The magnets of a servo rotor lie round a steel core and need closing at both ends. Design one piece that serves either end; 6,000 a year.

- The core's end: a flat face 80 mm across, with a 57.92 mm stub standing out 5 mm, and three M4 threads equally spaced on a 69 mm circle.
- The magnets fill the space from 80 to 104 mm diameter, level with that face to within 0.6 mm over the whole pack.
- A glass bandage is wound over the magnets at 104 mm diameter and needs 4 mm of support beyond them at each end.
- It must not lead the magnets' flux round their ends.
- Balancing putty, up to 4 mm thick, is added anywhere round the ring and must stay on at 2,000 rpm.
- Beyond the core's stub 10 mm are free, inside 114 mm diameter.

Flux must not pass, so the ring is aluminium. It is round throughout, and I turn it from 6061 tube, which wastes little metal in the middle.

The disc is 5 mm thick, as long as the core's stub, and its 58 mm bore centres on that stub. Its outside is 104 mm, flush with the magnets, so the bandage runs on without a step and has its 4 mm of support.

For the putty, a rim stands 4 mm out from the disc, 99 mm inside and 2.5 mm thick. Putty laid against its inside is pressed into the rim by rotation instead of being pulled off. The rim takes 4 of the 10 mm that are free.

Three 4.5 mm holes on the 69 mm circle take M4 screws, whose heads lie on the flat between bore and rim. Nothing on the ring is handed, so the same piece is turned round for the other end.

The part in FreeCAD (millimetres):

```python
"""End ring."""

import math
import FreeCAD as App
import Part
from FreeCAD import Vector

CLEAR = {2.5: 2.9, 3: 3.4, 4: 4.5, 5: 5.5, 8: 9}  # clearance holes
LEAD = 0.5  # lead-in chamfer of bores and spigots
MAGNET_T = 12
CORE_D = 80
CORE_STUB_D = 58
END_RING_T = 5
END_RING_PCD = 69
ROTOR_D = CORE_D + 2 * MAGNET_T
RIM_BORE, RIM_H = 99, 4


def polar(radius, degrees):
    return radius * math.cos(math.radians(degrees)), radius * math.sin(math.radians(degrees))


def bolt_circle(pcd, count, start=0):
    return [polar(pcd / 2, start + 360 * k / count) for k in range(count)]


def section(corners):
    """A face through corners (radius, z), to be revolved."""
    points = [Vector(r, 0, z) for r, z in corners]
    return Part.Face(Part.makePolygon(points + points[:1]))


def bored(d, z0, z1, lead=LEAD):
    """A through bore from z0 to z1 with a chamfer at each mouth."""
    return [(d / 2 + lead, z0), (d / 2, z0 + lead), (d / 2, z1 - lead), (d / 2 + lead, z1)]


END_RING_XY = bolt_circle(END_RING_PCD, 3, 90)
RIM_TOP = END_RING_T + RIM_H
END_RING_CONTOUR = [(ROTOR_D / 2, 0), (ROTOR_D / 2, RIM_TOP - LEAD), (ROTOR_D / 2 - LEAD, RIM_TOP)]
END_RING_INSIDE = [(RIM_BORE / 2, RIM_TOP), (RIM_BORE / 2, END_RING_T)] + bored(CORE_STUB_D, 0, END_RING_T)[::-1]

ring = section(END_RING_CONTOUR + END_RING_INSIDE).revolve(Vector(0, 0, 0), Vector(0, 0, 1), 360)
for x, y in END_RING_XY:
    ring = ring.cut(Part.makeCylinder(CLEAR[4] / 2, END_RING_T + 2, Vector(x, y, -1)))

result = ring
Part.show(result)
```
